An upright servo motor drives the swivel of a welding robot and stands mostly out of the turret. It needs a cover against spatter, dust and knocks that one person can lift off for service. The datum is a point on the turret's flat top. Round it is an opening 104 mm fore and aft by 110 mm across, with M4 threads 36 mm fore and aft and 69 mm to each side. The motor is 80 mm square, centred 3 mm behind the datum, and reaches 102 mm up. Its two plugs leave forward, 25 mm ahead of the datum and 90 mm up, and need 20 mm for plug and bend. The turret's column rises 63 mm ahead. 1,500 robots are built each year.

The cover carries no load, but hot spatter lands on it, so I take flame-retardant PC-ABS. A deep box with closed corners would need welding in sheet metal; at 1,500 a year one moulding is simpler.

The hood is 112 by 124 mm at the foot and 132 mm high, with a 2.5 mm wall. Such a deep part must leave its mould, so the sides lean in by 1.2° and the top is about 2.8 mm narrower on each side. At the height of the plugs there is still about 26 mm in front of them. Over the motor 27 mm stays free.

The foot flange, 114 by 152 mm, covers the opening. It widens mainly to the sides, where the four M4 screws are, because the column stands in front; 6 mm remains there. The screws sit outside the hood, so a straight key reaches them from above. Corners have 14 mm radii and the top edge 6 mm. How warm the motor runs inside is to be tested.

CAD program (CadQuery, mm):

```python
"""J1 motor cover."""

import cadquery as cq

DRAFT = 1.2  # of cast and moulded walls
CLEAR = {3: 3.4, 4: 4.5, 5: 5.5, 6: 6.6, 8: 9, 10: 11, 12: 13.5}
HOOD = (112, 124)
HOOD_HEIGHT = 132
HOOD_SCREWS = [(x, y) for x in (-36, 36) for y in (-69, 69)]


def slab(w, h, r, height):
    """A cast body on a rounded rectangle: widest at the base, drafted to the top."""
    outline = cq.Sketch().rect(w, h).vertices().fillet(r)
    return cq.Workplane("XY").placeSketch(outline).extrude(height, taper=DRAFT)


COVER_WALL = 2.5


def j1_motor_cover_dome(wall):
    body = slab(HOOD[0] - 2 * wall, HOOD[1] - 2 * wall, 14 - wall, HOOD_HEIGHT - wall)
    return body.faces(">Z").edges().fillet(6 - wall)


dome = j1_motor_cover_dome
screws = HOOD_SCREWS
m = 4

flange = (
    slab(HOOD[0] + 2, HOOD[1] + 28, 10, COVER_WALL)
    .faces(">Z")
    .workplane(origin=(0, 0, COVER_WALL))
    .pushPoints(screws)
    .hole(CLEAR[m])
)

result = flange.union(dome(0)).cut(dome(COVER_WALL))
```
